Under a drone's spray tank, a removable outlet is drawn up against a threaded plastic neck by a union nut. The joint needs a face seal. The neck's end face is flat from 24 to 33 across. Opposite it, the outlet's flange is 33.4 across, with a strainer lying flush in a 27 mm recess; its rim must be held down too. Pressure is only the head of liquid in the tank, under 0.1 bar. The joint is opened by hand for cleaning, often daily, and sees farm chemicals. Yearly need: 400.

A flat ring is enough for so little pressure, and a user can't fit it the wrong way round. EPDM stands water-based sprays and recovers after each opening; oil-based mixes would need another rubber.

- The ring is 33 outside and 24 inside, so it covers the neck's whole face and doesn't narrow the flow.
- Reaching in to 24, it overlaps the strainer's rim in the 27 recess and clamps it with the same turn of the nut.
- It is 2 thick. Tightened by 15 percent to 1.7, it takes up unevenness in two plastic faces at hand torque.

It is cut from sheet by laser, so 400 a year need no mould.

The model, in OpenSCAD:

```openscad
// Outlet seal.

$fn = 96;

SUMP_THREAD = 36;
SUMP_BORE = 24;
SEAL_T = 2;
eps = 0.01;

// A tube along z from 0.
module make_tube(d, wall, length) {
    difference() {
        cylinder(d = d, h = length);
        translate([0, 0, -eps])
            cylinder(r = d / 2 - wall, h = length + 2 * eps);
    }
}

outside = SUMP_THREAD - 3;
bore = SUMP_BORE;
length = SEAL_T;

make_tube(outside, (outside - bore) / 2, length);
```
